Design the piece that joins the two ends of an open toothed belt and ties them to a sliding carriage. The belt is HTD 3M, 15 mm wide, and pulls with up to 125 N either way.

Datum: the carriage's flat underside, z downwards, and the plane through both pulley axes, y towards the driven strand. The belt lies between z 1 and z 16, with the lands between its teeth at y 9.2. Two M3 screws come down through the carriage at ±15 mm along the belt, y 3.7; a 3 mm dowel between them must enter the carriage by 3 mm.

A separate clamp presses on the belt's back and pushes against your piece from behind, at ±9 mm along the belt. Its screws start at y −1.3, so stay in front of that. The belt is joined on the bench before the carriage goes on. We need 600 a year.

Both belt ends have to sit in real teeth, since friction alone would creep under a load that reverses. The jaw is 42 mm long, which gives 14 grooves at 3 mm pitch, seven for each end. At 125 N each tooth takes about 18 N.

It is milled from 6061-T6 with the grooves facing up in the vise, so one set-up cuts them all. They are 2.38 mm round-bottomed grooves, open along the whole height, and the belt lays in from the side.

The block is 16 mm high, from the carriage down to the belt's lower edge, and 9.7 mm thick. Its flat back, at y −0.5, takes the clamp's screws.

The M3 threads are 7.5 mm deep. The dowel is pressed 5 mm into the top and leads the joined belt into the carriage. Should the screws slip, it carries the pull alone: 125 N / 7.1 mm² = 18 N/mm² in shear.

CAD program (OpenSCAD, mm):

```openscad
// Belt jaw. Here z points up and the carriage's underside lies at z 24.5; y is the brief's.

$fn = 96;
eps = 0.01;

PITCH = 0.5;  // M3
TIGHT = -0.02;  // reamed holes against their dowels
DOWEL_LEAD = 0.3;  // and the lead-in
BELT_PITCH = 3;
BELT_W = 15;
BELT_Z = 16;
TUNNEL = 24.5;
JAW_LOW = BELT_Z - BELT_W / 2;
JAW_FACE = 9.2;
JAW_L = 42;
JAW_BACK = -0.5;
JAW_GROOVE = 2.38;
JAW_SCREWS = [[-15, 15], 3.7];
JAW_DOWEL_IN = 5;
JAW_TEETH = row(floor(JAW_L / BELT_PITCH), BELT_PITCH);

function row(count, pitch, middle = 0) =
    [for (k = [0 : count - 1]) middle + (k - (count - 1) / 2) * pitch];

// Holes go down from z 0.
module hole(d, depth) {
    translate([0, 0, -depth])
        cylinder(d = d, h = depth + eps);
}

// Blind threads; the tap drill goes three pitches further.
module tapped(m, pitch, depth) {
    hole(m, depth);
    hole(m - pitch, depth + 3 * pitch);
}

module lead_in(d, size = 0.5) {
    translate([0, 0, -size])
        cylinder(r1 = d / 2, r2 = d / 2 + size + eps, h = size + eps);
}

module dowel_hole(d, depth, fit) {
    hole(d + fit, depth);
    lead_in(d + fit, DOWEL_LEAD);
}

difference() {
    translate([-JAW_L / 2, JAW_BACK, JAW_LOW])
        cube([JAW_L, JAW_FACE - JAW_BACK, TUNNEL - JAW_LOW]);

    // HTD 3M teeth
    for (x = JAW_TEETH)
        translate([x, JAW_FACE, TUNNEL])
            hole(JAW_GROOVE, TUNNEL);

    for (x = JAW_SCREWS[0])
        translate([x, JAW_SCREWS[1], TUNNEL])
            tapped(3, PITCH, 7.5);

    translate([0, JAW_SCREWS[1], TUNNEL])
        dowel_hole(3, JAW_DOWEL_IN, TIGHT);
}
```
